A motor controller's transistors sit on a circuit board that slides into a finned aluminium case. Their heat has to get from the board to the case floor through this part, which goes in with the board.

Datum is the middle of the transistor area. Four M3 screws come through the board at ±19 mm along the case and ±50 mm across it; the transistors lie between them. The board's underside is 10.5 mm above the case floor, and a 0.5 mm insulating pad, 3 W/mK, lies under it. Two M4 countersunk screws come up through the floor at ±22 mm across and reach 6 mm into the space. The M3 screws reach 7.5 mm below the pad.

Screw bosses in the case leave 115 mm of width. Expect about 60 W, with vibration from the vehicle. 120 a year.

This is a solid block that fills the gap, so the heat goes straight down. With the pad taking 0.5 mm, it is 10 mm thick. Aluminium 6063 conducts about 200 W/mK and comes as flat bar of that thickness, so the part is only sawn to length, drilled and tapped in a jig.

It is 50 × 110 mm. That covers the transistors, puts 5 to 6 mm of metal outside the M3 screws' centres, and passes between the bosses with 2.5 mm a side. Over 5,500 mm² the block adds about 0.01 K/W and the pad 0.03 K/W. At 60 W the two together cost some 2.4 K, so copper would gain almost nothing. The joint between block and floor matters more: left dry, with 0.05 mm of air on average at 0.026 W/mK, it would add 0.35 K/W, or 21 K. So the block's underside gets a thin coat of thermal paste before it goes in; at 1 W/mK the same gap then costs about 0.5 K.

All six holes are threaded right through. The M3 screws pull the board onto the pad, and the M4 screws pull the block onto the floor. Through threads are easy to tap and clear of chips, and neither set of screws reaches the other face. Tumbling takes off the burrs that could pierce the pad.

The model, in build123d:

```python
"""Heat spreader."""

from build123d import *

SIDES = (-1, 1)
UNDER = (Align.CENTER, Align.CENTER, Align.MAX)
SPREADER_W = 50
SPREADER_T = 10
SPREADER_L = 110
SPREADER_SCREWS, DRIVER_SCREWS = [(0, -22), (0, 22)], [(a * 19, b * 50) for a in SIDES for b in SIDES]

with BuildPart() as spreader:
    Box(SPREADER_W, SPREADER_L, SPREADER_T, align=UNDER)
    with Locations(*SPREADER_SCREWS):
        Hole(2)  # M4
    with Locations(*DRIVER_SCREWS):
        Hole(1.5)  # M3

result = spreader.part
```
